This closes the back of a turning litter drum. From its axis and joint plane, y rearward: the front part is 226 mm in inside radius, with a 3 deep rebate of radius 227.8 and a flange of radius 239 with eight holes at 235. A gear sits at y 213 on six screws at radius 120, with a 23.2 bore to centre it; two 12 x 4 magnets belong under it at radii 70 and 100. A partition 128 left of the axis, leaning 17°, takes screws at y 196 and 158, and a sieve's edge tucks in below it. A liner frame, 150 below the axis, needs holding down 17 either side of centre. Half the waste port, 130 wide and 70 long, is at the top. Fixed parts start at radius 237, or 243 round the flange; no roller touches this part. It sees 14 N m, 85 N at the rear bearing, and urine. 30,000 yearly.

A deep dome with a flat back suits all this: it draws straight off its core, and polypropylene stands urine. As no roller runs on it, 2.3 mm of wall will do. The inside stays flush with the front part, so clumps meet no step.

At the joint a 3 mm flange carries eight bosses, 12 deep with the flange, for 3.5 mm screws. A lip 1 thick enters the rebate with 0.6 of play.

On the back, six bosses 10 tall hold the gear. At 14 N m each screw takes 14 / (6 x 0.12) = 19 N. A ring of 22.6 mm centres the gear's bore. The magnets lie in open cups that the gear shuts, so they need no glue.

The partition's screws come from outside, in wells sunk into the dome. Inside, thin fins form forks for the sieve and ramped lugs for the frame; all point along the draw, so the mould needs no slide. The port's sides lean 3°, because the mould halves shut on each other there.

The part in FreeCAD (millimetres):

```python
"""Globe rear half."""

import math
import FreeCAD as App
import Part
from FreeCAD import Vector

WALL = 2.4  # shells
DRAFT, FINE_DRAFT = 1, 0.6  # degrees: walls and posts; screw bosses, ribs and bores
SHUT_OFF = 3  # degrees: edges beside which the halves of a mould shut on each other
BIG = 3.5
LAP = 3
DOME_R = 228
DOME_FRONT = -90
FACE_Y = -243
DOME_REAR, REAR_FACE_Y = 20, 203
GLOBE_WALL, REAR_WALL = 3.4, 2.3  # the front half is the thicker one, as it runs on the rollers
INNER_REAR = REAR_FACE_Y - REAR_WALL
GLOBE_R = (DOME_R - DOME_FRONT * math.sin(math.radians(DRAFT))) / math.cos(math.radians(DRAFT))  # at the joint, where the two draft cones meet
FLANGE_R, FLANGE_T, FLANGE_BOSS, FLANGE_SCREW_R, FLANGE_SCREWS = 239, 3, 12, 235, 8
PORT_W, PORT_L, PORT_R = 130, 140, 18  # waste port
SCREEN_ANGLE, SCREEN_OFF = 17, 128  # the plane in which sieve and pocket wall meet
SIEVE_FORKS = (-45, -120)
POCKET_TABS = ((25, 196), (110, 158))
TAB_OUT = 4.5
WELL_D = 8.6
POCKET_STOPS = ((132, -205), (172, -135), (160, 100))  # height in the plane, y of the free end
RIM_Z = -150
BED_Y = -30
LUG_X, LUG_Y, LUG_H = 17, 196, 8  # fins in both domes that hold the frame down; their tips are measured from the bed's middle
GEAR_Y = 213
GEAR_WEB = 2.5
GEAR_SCREW_R = 120
MAGNET_D, MAGNET_T = 12, 4
HOME_MAGNET, DUMP_MAGNET = (70, -30), (100, 30)  # radius and angle, seen from the rear
X, Y, Z = Vector(1, 0, 0), Vector(0, 1, 0), Vector(0, 0, 1)


def sin(angle):
    return math.sin(math.radians(angle))


def cos(angle):
    return math.cos(math.radians(angle))


def tan(angle):
    return math.tan(math.radians(angle))


def polar(radius, angle):
    return radius * cos(angle), radius * sin(angle)


def pos(x, y, z):
    return App.Placement(Vector(x, y, z), App.Rotation())


def turn(axis, angle):
    return App.Placement(Vector(0, 0, 0), App.Rotation(axis, angle))


def frame(origin, x_dir, z_dir):
    return App.Placement(origin, App.Rotation(x_dir, z_dir.cross(x_dir), z_dir, "ZXY"))


def placed(shape, place):
    return shape.transformed(place.toMatrix())


SIDES = (-1, 1)
TO_REAR, TO_FRONT = turn(X, -90), turn(X, 90)  # z along +y, z along -y
FROM_REAR = frame(Vector(0, 0, 0), Vector(-1, 0, 0), Vector(0, 1, 0))  # x and y as seen from the rear
GEAR = pos(0, GEAR_Y, 0) * FROM_REAR
SCREEN = frame(Vector(-SCREEN_OFF * cos(SCREEN_ANGLE), 0, SCREEN_OFF * sin(SCREEN_ANGLE)), Vector(0, -1, 0), Vector(-cos(SCREEN_ANGLE), 0, sin(SCREEN_ANGLE)))
FLANGE_SEATS = [turn(Y, 360 * (k + 0.5) / FLANGE_SCREWS) * pos(FLANGE_SCREW_R, -FLANGE_T, 0) * TO_FRONT for k in range(FLANGE_SCREWS)]  # under the screws' heads, z toward the driver
GEAR_SEATS = [GEAR * pos(*polar(GEAR_SCREW_R, 30 + 60 * k), GEAR_WEB) for k in range(6)]
MAGNETS = [GEAR * pos(*polar(*at), -MAGNET_T - 0.1) for at in (HOME_MAGNET, DUMP_MAGNET)]
TAB_SEATS = [pos(-y, u, TAB_OUT) * turn(Y, -90) for u, y in POCKET_TABS]  # on the screen


def polygon(corners):
    return Part.Face(Part.makePolygon(corners + corners[:1]))


def peg(d, root, tip, draft=DRAFT):
    """A drafted round post along z, d across at its tip."""
    height = abs(tip - root)
    cone = Part.makeCone(d / 2 + height * tan(draft), d / 2, height)
    return placed(cone, pos(0, 0, root) * turn(X, 0 if tip > root else 180))


def block(width, length, root, tip, draft=DRAFT):
    """A drafted rib or box along z, width by length at its root."""
    height = abs(tip - root)
    x, z, inset = width / 2, length / 2, height * tan(draft)
    wedge = Part.makeWedge(-x, 0, -z, inset - z, inset - x, x, height, z, z - inset, x - inset)
    return placed(wedge, pos(0, 0, root) * turn(X, 90 if tip > root else -90))


def turned(*profile):
    """A solid about z from its (radius, z) corners."""
    return polygon([Vector(r, 0, z) for r, z in profile]).revolve(Vector(0, 0, 0), Z, 360)


def bosses(seats, grip, screw, length):
    """Screw bosses whose tips lie grip under the seats."""
    return [placed(peg(2 * screw + 0.4, -grip - length, -grip, FINE_DRAFT), seat) for seat in seats]


def pilots(seats, grip, screw, depth):
    """Cored pilot holes with a lead-in."""
    r = 0.385 * screw
    hole = turned((0, 0.2), (screw / 2 + 0.1, 0.2), (screw / 2 + 0.1, 0), (r, -0.6), (r - depth * tan(0.55), -depth), (0, -depth))
    return [placed(hole, seat * pos(0, 0, -grip)) for seat in seats]


def clearances(seats, grip, screw):
    return [placed(Part.makeCylinder(screw / 2 + 0.2, grip + 0.4, Vector(0, 0, -grip - 0.2)), seat) for seat in seats]


def globe_body(grow=0):
    """Two domes with flat ends, joined by their draft cones; grow moves the skin outward."""
    def dome(centre, face):
        way = math.copysign(1, face)
        radius, end = GLOBE_R * cos(DRAFT) - abs(centre) * sin(DRAFT) + grow, face + way * grow
        tip = math.degrees(math.asin(abs(end - centre) / radius))
        return [Vector(0, centre + way * radius * sin(a), radius * cos(a)) for a in (DRAFT, tip / 2, tip)]

    front, rear = dome(DOME_FRONT, FACE_Y), dome(DOME_REAR, INNER_REAR + GLOBE_WALL)
    edges = [Part.Arc(*front).toShape()]
    edges += Part.makePolygon([front[0], Vector(0, 0, GLOBE_R + grow / cos(DRAFT)), rear[0]]).Edges
    edges += [Part.Arc(*rear).toShape()]
    edges += Part.makePolygon([rear[2], Vector(0, rear[2].y, 0), Vector(0, front[2].y, 0), front[2]]).Edges
    return Part.Face(Part.Wire(edges)).revolve(Vector(0, 0, 0), Y, 360)


def waste_port():
    """A notch in each half; its sides spread toward the joint."""
    narrow = PORT_W / 2 - PORT_L / 2 * tan(SHUT_OFF)
    outline = [(PORT_W / 2, 0), (narrow, PORT_L / 2), (-narrow, PORT_L / 2), (-PORT_W / 2, 0), (-narrow, -PORT_L / 2), (narrow, -PORT_L / 2)]
    port = polygon([Vector(x, y, 170) for x, y in outline]).extrude(Vector(0, 0, 80))
    corners = [e for e in port.Edges if e.BoundBox.ZLength > 79 and abs(e.CenterOfMass.y) > 1]
    return port.makeFillet(PORT_R, corners)


def about_axis(*profile):
    """A solid about the globe's axis from its (radius, y) corners."""
    return polygon([Vector(0, y, r) for r, y in profile]).revolve(Vector(0, 0, 0), Y, 360)


def screen_reach(level):
    """The radius in which sieve and pocket wall end, level mm behind the plane in which they meet."""
    return math.sqrt((GLOBE_R - GLOBE_WALL - 2.2) ** 2 - (SCREEN_OFF + level) ** 2)


def gussets(u, y, way, *outlines):
    """Fins in the front (-1) or the rear dome (1), square to the screen at height u. An outline's corners are (level, distance from y toward the joint)."""
    rib = placed(block(100, 2.4, 25, -25, draft=FINE_DRAFT), pos(-y, 0, 0) * turn(Y, -90 * way))
    fins = []
    for outline in outlines:
        fin = polygon([Vector(way * distance - y, -2, level) for level, distance in outline]).extrude(Vector(0, 4, 0))
        fins.append(placed(fin.common(rib), SCREEN * pos(0, u, 0)).common(globe_body(1.2 - GLOBE_WALL)))
    return fins


def sieve_forks():
    """The sieve's rear edge is tucked into these, and swings out of them."""
    backing, hook = [(-0.1, -10), (0.3, 16), (18, 15), (18, -10)], [(-WALL + 0.1, -1), (-WALL - 3.3, 7), (-WALL - 6, 7), (-WALL - 12, -20), (-WALL + 0.1, -20)]
    return [fin for u in SIEVE_FORKS for fin in gussets(u, sieve_edge(u), 1, backing, hook)]


def sieve_edge(u):
    return DOME_REAR + math.sqrt((screen_reach(0) + 1.4) ** 2 - u * u)


def frame_lugs(way):
    """Fins in the front (-1) or the rear dome (1) that reach into the liner frame's pocket; their ramps draw it down on to the wall."""
    ramp = polygon([Vector(-2, -1, 2.5), Vector(-2, 8, -LUG_H / 2), Vector(-2, -1, -LUG_H / 2)]).extrude(Vector(4, 0, 0))
    lug = placed(block(2.4, LUG_H - 0.4, 30, 0, draft=FINE_DRAFT), TO_REAR).cut(ramp)
    return [placed(lug, pos(x * LUG_X, BED_Y + way * LUG_Y, RIM_Z - LUG_H / 2 - 0.3) * turn(Z, 90 - 90 * way)).common(globe_body(1.2 - GLOBE_WALL)) for x in SIDES]


def tab_wells():
    return [placed(peg(WELL_D, 30, 0), SCREEN * seat) for seat in TAB_SEATS]


def pocket_stops(way):
    """Fins in the front (-1) or the rear dome (1) that back the pocket wall's edge against the litter behind it."""
    return [placed(block(2.2, 30, 35, 0, draft=FINE_DRAFT), SCREEN * pos(-y, u + 15, -1.2) * turn(Y, -90 * way)).common(globe_body(1.2 - GLOBE_WALL)) for u, y in POCKET_STOPS if y * way > 0]


bore, inside, tab_seats = GLOBE_R - GLOBE_WALL / 2, GLOBE_R - GLOBE_WALL, [SCREEN * seat for seat in TAB_SEATS]
room = globe_body(-GLOBE_WALL).cut([placed(peg(WELL_D + 4, 30, -WALL), seat) for seat in tab_seats])

half = globe_body(REAR_WALL - GLOBE_WALL).cut(Part.makeBox(600, 300, 600, Vector(-300, -300, -300)))
half = half.fuse(about_axis((bore, 0), (FLANGE_R, 0), (FLANGE_R, FLANGE_T), (bore, FLANGE_T))).removeSplitter()
half = half.multiFuse([placed(peg(2 * BIG, -FLANGE_T - 1, -FLANGE_T - FLANGE_BOSS, FINE_DRAFT), seat) for seat in FLANGE_SEATS]).removeSplitter()
half = half.multiFuse([placed(block(6, 1.8, -FLANGE_T - 1, 1 - FLANGE_T - FLANGE_BOSS, draft=FINE_DRAFT), seat * pos(-5, 0, 0)) for seat in FLANGE_SEATS]).removeSplitter()  # webs to the shell
half = half.cut(room)
half = half.multiFuse(pocket_stops(1) + sieve_forks() + frame_lugs(1)).removeSplitter()
half = half.fuse(about_axis((inside, 0.2 - LAP), (inside + 0.7, 0.2 - LAP), (inside + 1, 0), (inside, 0))).removeSplitter()  # centring lip
half = half.multiFuse(bosses(GEAR_SEATS, GEAR_WEB, BIG, GEAR_Y - REAR_FACE_Y + 1) + [placed(peg(22.6, REAR_FACE_Y - GEAR_Y - 1, 4.5, FINE_DRAFT), GEAR)]).removeSplitter()
half = half.cut(placed(peg(18.8, 5, REAR_FACE_Y - GEAR_Y), GEAR))  # the ring that is left centres the gear
half = half.fuse(placed(peg(4, REAR_FACE_Y - GEAR_Y - 1, 4.5, FINE_DRAFT), GEAR)).removeSplitter()  # stub of the sprue
floor = REAR_FACE_Y - GEAR_Y + MAGNET_T + 0.1  # cups for the magnets, which the gear's spokes shut
half = half.multiFuse([placed(peg(MAGNET_D + 3.6, floor - 1, MAGNET_T + 0.1, FINE_DRAFT), place) for place in MAGNETS]).removeSplitter()
half = half.cut([placed(peg(d, top, bottom, FINE_DRAFT), place) for place in MAGNETS for d, top, bottom in ((MAGNET_D + 0.3, MAGNET_T + 1, 0), (MAGNET_D - 1.6, 1, floor + 0.2))])
half = half.cut([waste_port()] + pilots(FLANGE_SEATS, FLANGE_T, BIG, FLANGE_BOSS + 0.2) + pilots(GEAR_SEATS, GEAR_WEB, BIG, 9.8))
half = half.cut(tab_wells() + clearances(tab_seats, WALL, BIG))

result = half.removeSplitter()
Part.show(result)
```
